Between a brittle ferrite ring and a steel shaft, this part carries the motor's torque, an estimated 128 Nmm in a jam, at up to 600 rpm and either way. The ring is 30 mm across and 28 mm long, with a 22 mm bore that has two flats 20.5 mm apart; it must be held lengthwise and must not be pressed on. The shaft is 3.95 mm thick, with a 4.2 mm knurl 26 mm long, centred on the ring. Shims 8 mm across at the two rotor bushes limit end play; they face the part 17.9 mm in front of the ring's middle and 18.5 mm behind it. The ring runs with a 0.35 mm air gap, so it must stay true to the shaft. The winding around it reaches about 115 °C by estimate. 60,000 a year are required.

Pressing would crack the ferrite, so the hub is moulded in place, with shaft and ring both standing in the mould. The mould holds them in line, and the glass-filled nylon takes up the ring's unground bore.

The nylon fills the two flats, which carry the torque. In a jam they press with only 3 x 128/(2 x 28 x 4²) = 0.43 MPa. Lips 26 mm across and 1.5 mm thick overlap both ends of the ring by 2 mm and trap it lengthwise.

A solid plug would be 9 mm thick between shaft and ring, and would sink and distort as it cooled. The hub is therefore a sleeve in the ring and a tube round the shaft, mostly about 2 mm thick, joined by a 2 mm web at mid-length. The pockets on each side taper by 1° to leave the mould.

The tube runs on past the ring to the shims and leaves 0.15 mm of play in front and 0.4 mm behind.

The part in OpenSCAD (millimetres):

```openscad
// Rotor hub. Moulded between the shaft and the magnet, which its two lips trap.

$fn = 96;
eps = 0.01;

ROOT_R = 0.8;
SHIM = 0.2;  // thickness of the DIN 988 shim rings
FLOAT = 0.15;  // the play in front of the hub
GAP = SHIM + FLOAT;
RUN = 0.05;
FLANGE = 1.5;
CAN_DEPTH = 42.8;
PLATE_T = 3;
SPACER_T = 2.1;
YOKE_T = 2;
BOBBIN_L = 13.5;
PHASE_L = BOBBIN_L + 2 * YOKE_T;
STATOR_FRONT = PLATE_T + SPACER_T;
PHASES = [STATOR_FRONT, STATOR_FRONT + PHASE_L];
MAGNET_BORE = 22;
MAGNET_FLATS = 20.5;
MAGNET_L = 28;
ROTOR_MIDDLE = PHASES[1];
ROTOR_D = 4;
KNURL_D = 4.2;
KNURL_L = 26;
ROTOR_FLOAT = 0.4;  // behind the hub; the magnet centres itself
HUB_FRONT = PLATE_T + FLANGE + GAP;
HUB_REAR = CAN_DEPTH - FLANGE - SHIM - ROTOR_FLOAT;
HUB_D = 8;
HUB_WALL = 2;
HUB_LIP_D = 26;
HUB_LIP = 1.5;
DRAFT = 1;

end = MAGNET_L / 2 + HUB_LIP;

// Radius of a cone d across at its start, after length l.
function drafted(d, l) = d / 2 - l * tan(DRAFT);

module magnet_bore() {
    intersection() {
        circle(d = MAGNET_BORE);
        square([MAGNET_BORE + 1, MAGNET_FLATS], center = true);
    }
}

// Half the hub's section, with its boss reaching to length.
// The inner edge lies within the shaft's hole.
module half_section(length) {
    inner = ROTOR_D / 4;
    floor_z = HUB_WALL / 2;
    offset(r = -ROOT_R) offset(delta = ROOT_R)
        polygon([
            [inner, -eps],
            [HUB_LIP_D / 2, -eps],
            [HUB_LIP_D / 2, MAGNET_L / 2],
            [drafted(HUB_LIP_D, HUB_LIP), end],
            [MAGNET_BORE / 2 - HUB_WALL, end],
            [drafted(MAGNET_BORE - 2 * HUB_WALL, end - floor_z), floor_z],
            [drafted(HUB_D, floor_z), floor_z],
            [drafted(HUB_D, length), length],
            [inner, length]
        ]);
}

// The space that the magnet fills between the lips.
module magnet() {
    linear_extrude(MAGNET_L, center = true)
        difference() {
            circle(d = HUB_LIP_D + 2);
            magnet_bore();
        }
}

// Z = 0 lies in the middle of the knurl.
module rotor_shaft() {
    cylinder(d = ROTOR_D - RUN, h = 2 * CAN_DEPTH, center = true);
    cylinder(d = KNURL_D, h = KNURL_L, center = true);
}

difference() {
    rotate_extrude() {
        half_section(HUB_REAR - ROTOR_MIDDLE);
        mirror([0, 1]) half_section(ROTOR_MIDDLE - HUB_FRONT);
    }
    magnet();
    rotor_shaft();
}
```
